A welded steel-tube cabinet has flat panels that come off for service. Each corner of each panel needs a fixing point inside the frame.

1. Take one M6 × 10 screw. Its axis lies 19 mm from one tube and 25 mm from the other, in a square corner of the opening.
2. The panel's sunk dish, with a flat floor 13 mm across, must bear on the fixing 3.5 mm behind the frame's outer face.
3. The tubes have 2.5 mm outer corner radii, and a weld bead runs in the corner between them.
4. The panel's four holes are 6.6 mm, so the threads must match them within about 0.3 mm.
5. The screw also earths the panel to the frame, which is painted after welding.
6. The same piece should serve left and right corners.
7. Hold a panel of up to 4 kg, removed many times.
8. 4,800 are needed a year.

The fixing has to put a thread in a frame corner and conduct to the frame, so I weld in a flat tab of S235. Laser cutting gives the whole outline in one pass.

At 6 mm thick it offers six turns of M6, and the 10 mm screw still passes right through. Its front face lies 3.5 mm back, behind the tubes' 2.5 mm corner radius, so its edges meet flat tube wall. The edges stand 19 and 25 mm from the screw. A 5 × 5 mm cut across their corner clears the weld bead there. The opposite corner is rounded at 12 mm about the screw axis.

Because the tab is flat and plain on both sides, turning it over makes the other hand. Welding pulls the tabs by more than the panel holes forgive, so the thread is drilled and tapped through a template once the frame is welded. A plug then keeps each thread bare while the frame is painted, as the panel's earth runs through it.

The model, in CadQuery:

```python
"""Panel tab."""

import cadquery as cq

TAB_U, TAB_V = 19, 25  # a panel's screws from the corner of its opening
TAB_T, TAB_R, TAB_RELIEF, PANEL_THREAD = 6, 12, 5, 6

result = (
    cq.Workplane("XY")
    .polyline([
        (-TAB_R, -TAB_R),
        (TAB_U, -TAB_R),
        (TAB_U, TAB_V - TAB_RELIEF),
        (TAB_U - TAB_RELIEF, TAB_V),
        (-TAB_R, TAB_V),
    ])
    .close()
    .extrude(TAB_T / 2, both=True)
    .edges("|Z").edges("<(1, 1, 0)")
    .fillet(TAB_R)
    .faces(">Z").workplane(origin=(0, 0, 0))
    .hole(PANEL_THREAD)
)
```
